A robot's head, with a touch screen, stands above a frame of three horizontal rails. An upright member has to carry it and share its load among the rails. Heights are from the floor, depths from the member's front face.

- Rails at 400, 900 and 990 mm. Steel bars 12 mm thick and 20 mm high fill the space between each rail and the front face, and are welded to the member.
- The head's 3 mm steel bracket is welded to the front face from 1,040 to 1,072 mm, and lies on the top end 1,300 mm up, where it falls 1 degree to the rear.
- Room: 36 mm wide, 28 mm deep.
- Load: a 1.5 kg head, and a push of 50 N at 1,178 mm, about where the robot tips over.
- 2,000 a year.

A straight member with welds on its front face and top end can be a length of standard box tube. I take 30 × 20 × 2 mm in S235, sawn, and coated after welding. It fits the room with 3 mm free on each side and 8 mm behind.

It runs from 380 mm, 10 mm below the lowest bar, to 1,300 mm, so all three rails share the load. The upper end is sawn at 1 degree, and the head's bracket lies flat on it for welding.

The push bends it most at the top rail: 50 × 188 = 9.4 N m. With the 20 mm side in the direction of the push, the section modulus, less the rounded corners, is about 1,050 mm³ and the stress 9 MPa. Strength is ample; the 2 mm wall is there to weld well to 3 mm sheet. The tube weighs about 1.3 kg.

CAD program (FreeCAD, mm):

```python
"""Mast. Carries the head, and shares a push on it among the three rails.

z is the height from the floor; the front face lies at y = -11, and y grows to the rear.
"""

import FreeCAD as App
import Part
from FreeCAD import Vector

DRAFT = 1
HEIGHT = 1320
MIC_Y = 8
SHEET_T = 2
POST_Y = -3
POST_L = 40
POST_FRONT = POST_Y - POST_L / 2
RAIL_Y = POST_FRONT - SHEET_T
RAIL_DEEP = 14
MAST_W = 30
MAST_L = 20
MAST_FOOT = 380
MAST_TOP = 1300.4
MAST_FRONT = RAIL_Y + RAIL_DEEP
MAST_Y = MAST_FRONT + MAST_L / 2
CROWN = App.Placement(Vector(0, MIC_Y, MAST_TOP), App.Rotation(Vector(1, 0, 0), -DRAFT))  # parallel to the top of the head


def rounded_bar(width, length, radius):
    height = HEIGHT - MAST_FOOT
    bar = Part.makeBox(width, length, height, Vector(-width / 2, MAST_Y - length / 2, MAST_FOOT))
    upright = [e for e in bar.Edges if e.BoundBox.ZLength > height / 2]
    return bar.makeFillet(radius, upright)


mast = rounded_bar(MAST_W, MAST_L, 3)
mast = mast.cut(rounded_bar(MAST_W - 2 * SHEET_T, MAST_L - 2 * SHEET_T, 1))

above = Part.makeBox(100, 100, 100, Vector(-50, -50, 0))
above = above.transformed(CROWN.toMatrix())

result = mast.cut(above)
Part.show(result)
```
